Several 25 mm shaft ends on a tracked robot need the same retaining part. All have a central M8 thread, 18 mm deep.

- Place one: a fixed stub ends flush with the outer face of a steel plate that sits on it. The plate's 25 mm bore opens to 26.6 mm at the face. The part keeps the plate on the stub against 800 N of side load, when a track slides into a kerb.
- Place two: a rotating shaft ends 0.5 mm inside the face of a chain wheel's hub, 57 mm in diameter. The part clamps the hub. It turns in a 40 mm opening of the chain cover and should nearly close it.
- No screw head may stand out that could catch on rubble.
- Mud, water and foam.
- Eight per robot, 800 a year.

One disc serves both places if it is wider than 26.6 mm and narrower than 40. I make it 38 mm: it overlaps the plate by 5.7 mm all round, and leaves 1 mm round it in the chain cover.

At 6 mm thick it takes a countersunk M8 screw flush. The head's cone is 4.5 mm deep and leaves 1.5 mm of straight hole below. The 800 N side load acts between the stub's edge and the rim, about 7 mm outside the screw head, and bends the disc with roughly 16 MPa. Tightening bends it far more: on the chain wheel the disc bears only on the hub, and an M8 screw at 10 N m pulls its middle toward the shaft with about 6.3 kN. Over the same 7 mm that makes about 130 MPa. Aluminium 6061-T6 yields at 240 MPa or more and carries either load, but the screw is to be tightened to 10 N m and no further. Anodising protects the disc from mud and foam.

The disc is turned from bar with its hole and countersink, and its edges are chamfered 0.5 mm. An M8 × 20 screw then reaches 14 mm into the stub and 13.5 mm into the rotating shaft.

CAD program (build123d, mm):

```python
"""End cap."""

import math
from build123d import *

CLEAR = {3: 3.4, 4: 4.5, 5: 5.5, 6: 6.6, 8: 9, 10: 11, 12: 13.5, 16: 17.5}
SUNK_HEAD = 2.24  # ISO 10642: head over thread
LEAD_IN = 0.5
END_CAP = (38, 6)


def on_top(points, z):
    return [Location((*p, z)) for p in points]


def outline(points, plane=Plane.XY):
    face = Face(Wire.make_polygon([(*p, 0) for p in points]))
    return plane * (face if face.normal_at().Z > 0 else -face)


def turned(outside, inside=(), start=0, lead=LEAD_IN):
    """Half section of a turned piece. Steps are (diameter, to z), or (diameter, diameter, to z) for a cone; square outer corners get a lead-in."""
    def run(steps):
        points, z = [], start
        for *d, to in steps:
            points += [(d[0] / 2, z), (d[-1] / 2, to)]
            z = to
        return points
    raw = run(outside) + run(inside or [(0, outside[-1][-1])])[::-1]
    raw = [p for p, q in zip(raw, raw[1:] + raw[:1]) if math.dist(p, q) > 1e-6]
    points = []
    for before, p, after in zip(raw[-1:] + raw[:-1], raw, raw[1:] + raw[:1]):
        come, go = Vector(*p) - Vector(*before), Vector(*after) - Vector(*p)
        size = min(lead, 0.3 * come.length, 0.3 * go.length)
        if p[0] and size > 0.1 and come.normalized().cross(go.normalized()).Z > 0.999:
            points += [tuple(Vector(*p) - come.normalized() * size)[:2], tuple(Vector(*p) + go.normalized() * size)[:2]]
        else:
            points.append(p)
    return outline(points, Plane.XZ)


def cut(tool, places):
    with Locations(*places):
        add(tool, mode=Mode.SUBTRACT)


def countersink(places, d, depth):
    head, r = SUNK_HEAD * d / 2, CLEAR[d] / 2
    cut(Solid.revolve(outline([(0, 0), (0, -depth), (r, -depth), (r, r - head), (head, 0)], Plane.XZ), 360, Axis.Z), places)


def make_cap(d, thickness):
    with BuildPart() as cap:
        revolve(turned([(d, thickness)]), Axis.Z)
        countersink(on_top([(0, 0)], thickness), 8, thickness)
    return cap.part


result = make_cap(*END_CAP)
```
